A motor-driven M4 screw closes a gripper jaw by pulling on a brass nut behind the jaw's hinge. Connect that nut to the jaw.

Origin: the nut's vertical axis at the height of the screw. The nut is a 6.95 mm pin that must turn freely in your part. Its head, 9 mm across, rests 5 mm above the origin. The screw crosses the nut at right angles to its axis, roughly square to the jaw, and changes its angle to the jaw as that swings from -25 to +20°.

The jaw is a 6 mm board. Its outer face is 8 mm outward of the origin, and its rear edge 19.6 mm forward. M3 bolts go through it at 25.1 and 75 mm forward, at screw height. The hinge line is 16.6 mm forward.

The screw pulls outward with 65 N. The part is in plain view. Twenty a year, used indoors.

The pull bends the lever most at the first bolt: 65 N × 25 mm = 1.6 N m. A bar 10 mm high and 5 thick, less the 3.4 mm hole, has 27.5 mm³ there, so it sees 59 N/mm². 7075 aluminium takes that easily. At twenty a year it is milled from solid, then anodised, as it shows.

The bar lies on the jaw's outer face and runs 92 mm forward, past both bolts. Behind the jaw it thickens inward to 19 mm, to reach the nut's axis 8 mm inside that face. A 7 mm vertical hole takes the nut, and the 10 mm height puts its head where it belongs.

The screw needs a way through. A 5 mm slot splits the block into a fork with two 2.5 mm tines. It is open at the back and runs 9 mm ahead of the nut, so the screw can change its angle as the jaw swings. A shallow groove runs along the outer face between the bolts.

The part in CadQuery (millimetres):

```python
"""Jaw lever."""

import math
import cadquery as cq


def cos(degrees):
    return math.cos(math.radians(degrees))


CLEAR = {2: 2.2, 3: 3.4, 3.5: 4, 4: 4.5, 5: 5.5, 6: 6.6}
BAR_LENGTH = 120
PIVOT_Y = 92
LIFT_POSE = 31
CARRIAGE_Y = PIVOT_Y - BAR_LENGTH * cos(LIFT_POSE)
CARRIAGE_T = 18
FRONT = CARRIAGE_Y - CARRIAGE_T / 2
JAW_IN = 47
JAW_T = 6
JAW_OUT = JAW_IN + JAW_T
KNUCKLE_D = 3.4
LEAF_HOLE = 8.5
HINGE_Y = FRONT - KNUCKLE_D / 2
LEVER_H = 10
LEVER_T = 5
LEVER_L = 92
LEVER_BOLT_Y, LEVER_GROOVE = (HINGE_Y - LEAF_HOLE, -80), (3, 1)
FORK_BACK, FORK_FRONT, FORK_IN, FORK_GAP, FORK_DEPTH, FORK_R = 6, 13, 14, 5, 9, 3.5
NUT_X = 45
NUT_Y = -5
NUT_D = 7

LEVER_EYE, LEVER_HOLES = NUT_X - JAW_OUT, [NUT_Y - y for y in LEVER_BOLT_Y]
LEVER_GROOVE_ENDS = (LEVER_HOLES[0] + 6, LEVER_HOLES[1] - 6)


def lever_outline():
    """x runs forward from the trunnion, y outward from the jaw's face."""
    return (
        cq.Workplane("XY")
        .polyline([(-FORK_BACK, -FORK_IN), (FORK_FRONT, -FORK_IN), (FORK_FRONT, 0), (LEVER_L, 0), (LEVER_L, LEVER_T), (-FORK_BACK, LEVER_T)])
        .close()
    )


lever = (
    lever_outline()
    .extrude(LEVER_H / 2, both=True)
    .edges("|Z")
    .filter(lambda e: e.Center().x < FORK_FRONT + 1)
    .fillet(FORK_R)
)

# the fork that the lead screw passes through
fork = (
    cq.Workplane("XZ")
    .center(FORK_DEPTH - 2 * FORK_DEPTH, 0)
    .slot2D(4 * FORK_DEPTH, FORK_GAP)
    .extrude(FORK_IN, both=True)
)
groove = (
    cq.Workplane("XZ", origin=(sum(LEVER_GROOVE_ENDS) / 2, LEVER_T, 0))
    .slot2D(LEVER_GROOVE_ENDS[1] - LEVER_GROOVE_ENDS[0] + LEVER_GROOVE[0], LEVER_GROOVE[0])
    .extrude(LEVER_GROOVE[1])
)
eye = cq.Workplane("XY").center(0, LEVER_EYE).circle(NUT_D / 2).extrude(LEVER_H, both=True)
bolts = (
    cq.Workplane("XZ")
    .pushPoints([(x, 0) for x in LEVER_HOLES])
    .circle(CLEAR[3] / 2)
    .extrude(2 * LEVER_T, both=True)
)

result = lever.cut(fork).cut(groove).cut(eye).cut(bolts)
```
